- In a pipe wrench, the jaw's flat shank slides through a cast aluminium passage and tips 2.5° each way. This part guides it, pushes it back from the front wall, and keeps its thread off that wall.
- Datum: shank axis; X runs into the passage, whose mouth is at X 2.5 and whose tipping point is at X 51.
- Shank: 30 mm across its threaded edges (5 mm pitch), 14 mm thick.
- Front wall: 17.8 mm from the axis at X 8, straight to 15.9 mm at X 51, then falling away.
- One side wall: 7.5 mm from the middle plane, with a recess to 10 mm from X 26.5 to 35.5.
- Rear wall: recess to 19.3 mm from the axis, X 21 to 41, 14 mm wide.
- Coil spring, 8 mm across: bears on this part's rear at X 31 with 30 N toward the front. The part must balance that moment, 0.6 N m, at rest, and locate the coil.
- The shank is inserted from the mouth. Oily, gritty; 20,000 a year.

One piece of 0.7 mm spring steel does all three jobs. It is punched and bent in a progressive die, hardened to about 47 HRC, tumbled and oiled.

The front leaf is 10 mm wide. It runs flat from X 27 to just past the tipping point and bows outward on a 120 mm radius toward the mouth, where its nose rests on the wall. It gives 22 N at 26 mm from the tipping point, about 0.6 N m, which balances the coil. The model and the 120 mm radius show the leaf at rest, already under this load. Free, with nose and throat on the wall, it must stand about 0.7 mm further from the wall at that point. The die must be made for this free shape: a leaf formed as drawn would give no force at rest. At full tilt the shank presses it flat on the wall. The bow then sees an estimated 970 MPa, so the strip must be hard.

A 7 mm strap passes round one side of the shank in the recess, which stops the guide from travelling with the thread. It ends in a rear pad with a 9 mm flat and two wings turned out 30°. They hold the coil between them and lead the thread in. The strap's and wings' bends are 2.8 mm inside, four thicknesses.

The model, in CadQuery:

```python
"""Leaf spring, drawn as it sits at rest, not free. A bowed leaf on the shank's front edge, which keeps the thread off the aluminium, and a strap round one side to the coil's pad"""

import math

import cadquery as cq

THREAD_D = 30
THROAT_X = 51
LEAF_T, LEAF_W, LEAF_R = 0.7, 10, 2.8
LEAF_IN = THREAD_D / 2 + 0.1
LEAF_OUT = LEAF_IN + LEAF_T
BOW_X = 27
BOW_R = 120
BOW_ANGLE = 9
NOSE_L = 3.6
LIP_X, LIP_ANGLE, LIP_L = THROAT_X + 1.5, 20, 2
COIL_X, STRAP_W, PAD_L, WING_ANGLE, WING_L = 31, 7, 9, 30, 2.5


def ski(x0, x1, *ends):
    """A strip that lies on the shank's +Y edge from x0 to x1; each end (radius, angle, straight length) turns away from it."""
    strip = cq.Workplane("XY").box(x1 - x0, LEAF_T, LEAF_W).translate(((x0 + x1) / 2, LEAF_IN + LEAF_T / 2, 0))
    for x, way, (radius, angle, length) in zip((x0, x1), (-1, 1), ends):
        turn = math.radians(angle)

        def at(r, a, run=0):
            """The point at angle a on the bend's arc of radius r, then run along the tangent."""
            return (
                x + way * (r * math.sin(a) + run * math.cos(a)),
                LEAF_OUT + radius - r * math.cos(a) + run * math.sin(a),
            )

        outer = radius + LEAF_T
        end = (
            cq.Workplane("XY")
            .moveTo(*at(radius, 0))
            .threePointArc(at(radius, turn / 2), at(radius, turn))
            .lineTo(*at(radius, turn, length))
            .lineTo(*at(outer, turn, length))
            .lineTo(*at(outer, turn))
            .threePointArc(at(outer, turn / 2), at(outer, 0))
            .close()
            .extrude(LEAF_W / 2, both=True)
        )
        strip = strip.union(end)
    return strip


def trough(half_width, depth, radius):
    """A block below the XY plane at the coil, with its two lower edges rounded."""
    return (
        cq.Workplane("XY")
        .box(STRAP_W, 2 * half_width, depth, centered=(True, True, False))
        .edges("|X and <Z")
        .fillet(radius)
        .translate((COIL_X, 0, -depth))
    )


# strap
strap_depth = LEAF_W / 2 + LEAF_R
leaf = trough(LEAF_OUT, strap_depth + LEAF_T, LEAF_R + LEAF_T).cut(trough(LEAF_IN, strap_depth, LEAF_R))

bow = ski(BOW_X, LIP_X, (BOW_R, BOW_ANGLE, NOSE_L), (LEAF_R, LIP_ANGLE, LIP_L))
leaf = leaf.union(bow.rotate((0, 0, 0), (1, 0, 0), 180))

wing = (LEAF_R, WING_ANGLE, WING_L)  # the pad's wings lead the thread in, and hold the coil between them
leaf = leaf.union(ski(COIL_X - PAD_L / 2, COIL_X + PAD_L / 2, wing, wing))

result = leaf
```
